Close the top of a generator's round air cowl against a dripping roof. The cowl is a sheet cylinder 313 mm outside, and two pillars inside it, 274 mm apart, end 3.5 mm above its rim; an M12 lifting eye with a 30 mm collar screws into each pillar through this part and clamps it. Each eye lifts up to 2.45 kN straight up, or takes 3.45 kN in a sling, at 45° toward the other eye; the cowl is joined to the lid from inside, and 100 are needed a year.

Water must run off the top without finding a seam, so I spin the lid in one piece from 1.52 mm steel sheet over a mandrel. That is modest tooling for 100 a year. Rolling a rim and welding it on would put a joint where the drips run.

The top is flat, because the pillars and the eyes' collars clamp it between them. The lifting force goes through the bolts into the pillars and leaves the sheet in compression. Two 13.5 mm holes pass the M12 threads.

The rim is 9 mm deep overall. It goes round the 313 mm cowl and overlaps its edge by 4 mm, so drips fall outside. Its bore is 314 mm, for 0.5 mm all round: a bore of 313 mm would leave no play, and a cowl rolled slightly large wouldn't enter. The inner corner radius is 3.2 mm, just less than the 3.5 mm between the cowl's edge and the lid, so the cowl doesn't foul it. It also leaves enough flat for the collars, which end about 2 mm inside the bend.

The part in FreeCAD (millimetres):

```python
"""Cowl lid."""

import FreeCAD as App
import Part
from FreeCAD import Vector

SHEET = 1.52
COWL_D = 313
COWL_PLAY = 1  # on the diameter, for a cowl rolled slightly large
LID_Z = 1047
LID_TOP = 1056
LID_CORNER = 3.2
EYES = 2
EYE_R = 137
CLEAR = {4: 4.5, 5: 5.5, 6: 6.6, 8: 9, 10: 11, 12: 13.5, 16: 17.5}


def circle_of(count, d, z=0):
    """Places evenly round the lid's axis."""
    return [App.Rotation(Vector(0, 0, 1), 360 / count * k).multVec(Vector(d / 2, 0, z)) for k in range(count)]


def round_topped(radius, height, corner):
    """A cylinder on the floor with its top edge rounded."""
    body = Part.makeCylinder(radius, height)
    top = [e for e in body.Edges if e.CenterOfMass.z > height - 0.01]
    return body.makeFillet(corner, top)


height, r = LID_TOP - LID_Z, (COWL_D + COWL_PLAY) / 2 + SHEET / 2
outside = round_topped(r + SHEET / 2, height, LID_CORNER + SHEET)
inside = round_topped(r - SHEET / 2, height - SHEET, LID_CORNER)
lid = outside.cut(inside)

for place in circle_of(EYES, 2 * EYE_R, height - 2 * SHEET):
    lid = lid.cut(Part.makeCylinder(CLEAR[12] / 2, 3 * SHEET, place))

result = lid
Part.show(result)
```
